A warning beacon stands outdoors on a sweeper's sloping plastic roof, 4 mm thick, and rain must not follow its screws or its lead inside. The beacon's flat base is 94 mm across; from its centre, three M5 screws come up through the roof on a 70 mm circle, the first pointing to the machine's side and the others 120° apart, and the lead passes through a 16 mm hole in the middle. The seal must last for years in sun and rain without denting the roof, and 100 are needed a year.

Water can enter at four holes, so the gasket is a full disc that seals round each of them, not a ring at the rim. It is as wide as the beacon's base, 94 mm, so no ledge holds water.

EPDM withstands sun and rain better than natural rubber. It must be closed-cell sponge, 1.5 mm thick, which makes up for small unevenness in the formed roof. The screws squeeze it to about 1.2 mm. At some 0.05 N/mm² over 6670 mm² that takes about 330 N, or 110 N a screw, so they need only be drawn up gently, which spares the plastic. Solid rubber won't do: even a soft grade would take at least 2.5 kN, and far more in practice, as so wide and thin a disc can hardly bulge.

The three screw holes are 5.5 mm and the middle one is 16 mm, to match the roof. The disc is laser-cut from sheet, since 100 a year would not repay a cutting die.

CAD program (CadQuery, mm):

```python
"""Beacon gasket."""

import cadquery as cq

CLEAR = {3: 3.4, 4: 4.5, 5: 5.5, 6: 6.6, 8: 9, 10: 11, 12: 13.5}  # clearance holes

BEACON_LEAD = 16
BASE_GASKET = 1.5

result = (
    cq.Workplane("XY")
    .circle(47)
    .circle(BEACON_LEAD / 2)
    .polarArray(70 / 2, 0, 360, 3)
    .circle(CLEAR[5] / 2)
    .extrude(BASE_GASKET)
)
```
